A lift platform travels 50 mm and has hard stops 2 mm beyond each end. Two fixed inductive switches must report when it leaves its range, before it strikes a stop. Design the target that they sense, 150 a year.

Heights are from the fixed base; y runs across.
- The switches are 8 mm in diameter, side by side at y = -9 and y = 9, with their axes level at height 55. They look along x, and their range is 2 mm on steel.
- They are expected to switch when an edge is still about 1 above their axis.
- The platform's underside is at 67 when lowered. It is aluminium, 8 thick, and can be tapped from below.
- One switch must change between 0 and 2 mm below the range, the other between 0 and 2 mm above it.
- Nothing may touch the base at the lower stop.

Both switches sit at one height, so the target needs two edges, 52 mm apart. An L-shaped plate with a stepped lower edge has both in one piece, and their distance is cut, not adjusted.

With the platform lowered, the short half ends at 57. It reaches its switch after another 1 mm down. The long half ends at 5 and covers its switch over the whole stroke, until the platform is about 1 mm above its range. Both points lie between range and hard stop. At the lower stop the tongue is still 3 mm above the base.

The flag is steel, because an inductive switch sees aluminium at less than half the range, too little for a gap of 1 mm. Each half is 18 mm wide, ample for an 8 mm switch. It is laser-cut from 2 mm sheet, bent once and zinc-plated. Two M4 screws through its 24 mm foot hold it under the platform.

The model, in CadQuery:

```python
"""Switch flag. Its step comes before the switch at y = -9 at the bottom; its tongue leaves the one at y = 9 at the top.

z = 0 is the platform's underside, 67 above the base when lowered; x = 0 is the face that the switches see.
"""

import cadquery as cq

LIFT_GAP = 67
STROKE, OVERTRAVEL = 50, 2
SWITCH_Z = 55
FLAG_W, FLAG_FOOT, FLAG_T = 36, 24, 2
TRIP_Z = SWITCH_Z + 1  # a switch already sees the flag when its edge is still above the switch's axis
FLAG_STEP, FLAG_TIP = TRIP_Z + OVERTRAVEL / 2, TRIP_Z - STROKE - OVERTRAVEL / 2  # each edge trips its switch between the stroke's end and a hard stop
CLEARANCE = {3: 3.4, 4: 4.5, 5: 5.5, 6: 6.6, 8: 9, 10: 11}

FLAG_XY = [(FLAG_FOOT - 8, s * 7) for s in (-1, 1)]

# bent sheet, with an inside bend radius of FLAG_T
flag = (
    cq.Workplane("XZ")
    .moveTo(FLAG_FOOT, 0)
    .lineTo(2 * FLAG_T, 0)
    .tangentArcPoint((0, -2 * FLAG_T), relative=False)
    .lineTo(0, FLAG_TIP - LIFT_GAP)
    .lineTo(FLAG_T, FLAG_TIP - LIFT_GAP)
    .lineTo(FLAG_T, -2 * FLAG_T)
    .tangentArcPoint((2 * FLAG_T, -FLAG_T), relative=False)
    .lineTo(FLAG_FOOT, -FLAG_T)
    .close()
    .extrude(FLAG_W / 2, both=True)
)

# step beside the tongue
flag = flag.cut(
    cq.Workplane("XY")
    .box(FLAG_T, FLAG_W, LIFT_GAP, centered=False)
    .translate((0, -FLAG_W, FLAG_STEP - 2 * LIFT_GAP))
)

# screw holes in the foot
flag = (
    flag.copyWorkplane(cq.Workplane("XY"))
    .pushPoints(FLAG_XY)
    .hole(CLEARANCE[4], FLAG_T)
)

result = flag
```
